- Sits at each end of a telescopic arm's first stage and carries a pulley for the belt that moves the second stage.
- Datum: the stage's centre line. Its section is 36 mm deep in x and 30 mm wide in y, with threaded M5 ports at (-12, -9), (12, -9) and (-12, 9).
- An end plate closes the arm beyond this part.
- The pulley stands in front, its axis along x at y = 15. Rim 52 mm; the belt's middle is 15 mm from this part's front. Its axle has an 18 mm foot, a 10 mm spigot 2 mm long, and an M6 screw through it.
- The belt pulls toward the stage with up to 1,200 N.
- A rail of the second stage passes at y = 26.5.
- 2,400 a year.

The belt pulls toward the stage, but 15 mm in front of the stage's edge, so its 1,200 N also tips this block forward. The two screws at x = -12, 30 mm behind that edge, hold it with 1,200 × 15 / 30 / 2 = 300 N each, which is little for M5. Three through holes of 5.5 mm are enough: long screws clamp end plate, block and stage together.

I mill it from 6061 as a plain block. It is 36 mm deep, flush with the stage, and 56 mm long, so the 52 mm pulley turns with 2 mm to spare at each end.

Across, it runs from the stage's edge at y = -15 to y = 25. That supports the whole 18 mm foot of the axle, which ends at y = 24, and leaves 1.5 mm to the passing rail.

The axle's spigot sits in a reamed 10 mm seat, 2.2 mm deep, which takes the side load. The M6 thread behind it is blind and reaches 15 mm below the face, which leaves about two diameters of thread in the aluminium.

The part in CadQuery (millimetres):

```python
"""Pulley block."""

import cadquery as cq

PITCH = {3: 0.5, 4: 0.7, 5: 0.8, 6: 1, 8: 1.25, 10: 1.5}  # ISO 261, coarse
CLEAR = {3: 3.4, 4: 4.5, 5: 5.5, 6: 6.6, 8: 9, 10: 11}  # ISO 273, medium
LEAD_IN = 0.5
SPIGOT_D = 10
SPIGOT_L = 2
STAGE_D = 36
STAGE_1_W = 30
HEAD_L = 56
HEAD_Y = 25
STAGE_1_PORTS = [(-12, -9), (12, -9), (-12, 9)]
DOUBLING_Y = 15

part = (
    cq.Workplane("XY")
    .box(STAGE_D, STAGE_1_W / 2 + HEAD_Y, HEAD_L, centered=(True, False, True))
    .translate((0, -STAGE_1_W / 2, 0))
)

# Holes for screws
part = (
    part.faces(">Z")
    .workplane(origin=(0, 0, 0))
    .pushPoints(STAGE_1_PORTS)
    .hole(CLEAR[5])
)

# Tapped hole; a blind one is drilled three pitches deeper
part = (
    part.faces(">X")
    .workplane(origin=(0, 0, 0))
    .pushPoints([(DOUBLING_Y, 0)])
    .hole(SPIGOT_D, SPIGOT_L + 0.2)
    .pushPoints([(DOUBLING_Y, 0)])
    .hole(6, 15)
    .pushPoints([(DOUBLING_Y, 0)])
    .hole(6 - PITCH[6], 15 + 3 * PITCH[6])
)

# Reamed seat, H7, with a lead-in
result = part.faces(">X").edges("%CIRCLE").chamfer(LEAD_IN)
```
